Five supports along a conveyor bed carry its adjustable side fence. Design the support that is fixed to the bed.

Datum: the bed's upright outer face, and the level seat on which the fence's foot rests. The bed's side is 6 mm thick, with 11 mm holes for M10 screws 42 mm below the seat, 30 mm either side of the support's middle. The foot is 8 mm thick, 74 mm long and 56 mm deep. One M8 × 20 bolt with a 4 mm washer clamps it, 35 mm out from the bed. The foot slides across under that bolt, 15 mm outward and 5 inward. The bolt must be set from above, with nothing to hold below.

Worst load: someone leans outward on the fence with 500 N, 111 mm above the seat, and one support takes it all. 200 a year.

Two faces at right angles, 200 times a year: that is rolled angle in S235, sawn to length, drilled, tapped and blackened. The section is 75 × 55 × 8 mm, with the long leg level: stock of 75 × 75 × 8 with one leg cut down.

- **Level leg, 75 mm:** the foot's outer edge is at 63 mm in mid-setting and at 78 when slid right out, so it then overhangs by only 3 mm.
- **Upright leg, 55 mm:** it leaves 13 mm below the centres of the two 11 mm screw holes.
- **Length 120 mm:** it carries the whole foot and spreads the load. Leaning puts 500 × 111 = 55 N·m into the angle's root, which bends with 55,500 / (120 × 8² / 6) = 43 N/mm². The upright leg is strained most at its screws, 42 mm below the seat, where the two holes leave 98 mm of its length: 500 × 153 / (98 × 8² / 6) = 73 N/mm², under a third of S235's yield point of 235.

The M8 hole is tapped through the level leg, so no nut has to be held below. Washer and foot leave 8 mm of the bolt, just the leg's thickness.

The part in OpenSCAD (millimetres):

```openscad
// Bracket angle, drawn upside down: the bed's face is y = 0, the seat is z = 0,
// and z runs downward from the seat as the angle is fitted.

$fn = 96;

CLEAR_10 = 11;  // clearance hole
BED_W = 700;
ANGLE_L = 120;
ANGLE_W = 75;
ANGLE_H = 55;
BRACKET_T = 8;
ANGLE_TOP = 810;
ANGLE_SCREW_X = 30;
ANGLE_SCREW_Z = 768;
BRACKET_BOLT_Y = -385;
eps = 0.01;

module drill(d, depth) {
    translate([0, 0, -eps])
        cylinder(d = d, h = depth + 2 * eps);
}

module angle() {
    difference() {
        rotate([90, 0, 90])
            linear_extrude(ANGLE_L, center = true)
                union() {
                    square([ANGLE_W, BRACKET_T]);
                    square([BRACKET_T, ANGLE_H]);
                }

        for (s = [-1, 1])
            translate([s * ANGLE_SCREW_X, 0, ANGLE_TOP - ANGLE_SCREW_Z])
                rotate([-90, 0, 0])
                    drill(CLEAR_10, BRACKET_T);

        translate([0, -BRACKET_BOLT_Y - BED_W / 2, 0])
            drill(8, BRACKET_T);
    }
}

angle();
```
